Users push down on this grip with up to 150 N, often with wet or sticky hands. It goes on the end of a polished stainless tube, 20 mm outside, which is cut square and open. The tube is free of other parts for more than 150 mm from its end. The grip must cover that end, stay put when the hand twists or pulls, and suit a whole adult hand. It will see fruit acid, detergent and hot water. It is pushed on by hand at final assembly. Order quantity: 30,000 a year.

Rubber can hold by its own stretch, so I use EPDM, which stands up to hot water and weak acids. The bore is 19 mm for a 20 mm tube, about 5% of stretch, with grip glue as well.

The outside is 29.5 mm by 104 mm, room for four fingers. Rows of hexagon pads, 0.9 mm high with sloped flanks, give wet hands an edge to hold. They are shallow enough to strip from the mould. Both ends have a plain 5 mm band.

A 4 mm end wall covers the cut tube. Its 4.5 mm hole lets the air out as the grip is pushed on. The same hole lets the core's tip rest in the mould halves, which steadies a core 100 mm long during injection.

The part in FreeCAD (millimetres):

```python
"""Grip. Origin: the closed end; the bore opens to +z."""

import math

import FreeCAD as App
import Part
from FreeCAD import Vector

TUBE_D = 20
GRIP_L = 104
GRIP_D = 29.5
GRIP_VENT, GRIP_EDGE_R = 4.5, 1.5
GRIP_END, GRIP_BORE = 4, TUBE_D - 1  # stretched over the tube
GRIP_BAND = 5  # plain at both ends
PAD_R, PAD_H, PAD_DRAFT = 7.5, 0.9, 15  # hexagon pads
PAD_FIRST, PAD_STEP, PAD_RINGS, PADS_ROUND = 11.5, 11.6, 8, 6


def hexagon(x, radius):
    """Corners of a hexagon across the x axis, one corner towards +z."""
    angles = [math.radians(60 * i) for i in range(6)]
    return [Vector(x, -radius * math.sin(a), radius * math.cos(a)) for a in angles]


def polygon_face(points):
    return Part.Face(Part.makePolygon(points + points[:1]))


r = GRIP_D / 2
profile = polygon_face([
    Vector(0, 0, 0),
    Vector(r + PAD_H, 0, 0),
    Vector(r + PAD_H, 0, GRIP_BAND - PAD_H),
    Vector(r - PAD_H, 0, GRIP_BAND + PAD_H),
    Vector(r - PAD_H, 0, GRIP_L - GRIP_BAND - PAD_H),
    Vector(r + PAD_H, 0, GRIP_L - GRIP_BAND + PAD_H),
    Vector(r + PAD_H, 0, GRIP_L),
    Vector(0, 0, GRIP_L),
])
grip = profile.revolve(Vector(0, 0, 0), Vector(0, 0, 1), 360)

# the draft moves the flats inwards, the corners by 1 / cos(30) more
pad_top_r = PAD_R - 4 * PAD_H * math.tan(math.radians(PAD_DRAFT)) / math.cos(math.radians(30))
base = hexagon(r - 3 * PAD_H, PAD_R)
top = hexagon(r + PAD_H, pad_top_r)
pad_faces = [polygon_face(base), polygon_face(top)]
for i in range(6):
    j = (i + 1) % 6
    pad_faces.append(polygon_face([base[i], base[j], top[j], top[i]]))
pad = Part.Solid(Part.Shell(pad_faces))

pads = []
for ring in range(PAD_RINGS):
    for i in range(PADS_ROUND):
        angle = (ring + 1) * 180 / PADS_ROUND + i * 360 / PADS_ROUND
        turned = pad.rotated(Vector(0, 0, 0), Vector(0, 0, 1), angle)
        pads.append(turned.translated(Vector(0, 0, PAD_FIRST + ring * PAD_STEP)))
grip = grip.multiFuse(pads)

envelope = Part.makeCylinder(r, GRIP_L)
rims = [e for e in envelope.Edges if isinstance(e.Curve, Part.Circle)]
envelope = envelope.makeFillet(GRIP_EDGE_R, rims)
bore = Part.makeCylinder(GRIP_BORE / 2, GRIP_L - GRIP_END, Vector(0, 0, GRIP_END))
vent = Part.makeCylinder(GRIP_VENT / 2, GRIP_END)

result = grip.common(envelope).cut(bore).cut(vent).removeSplitter()
Part.show(result)
```
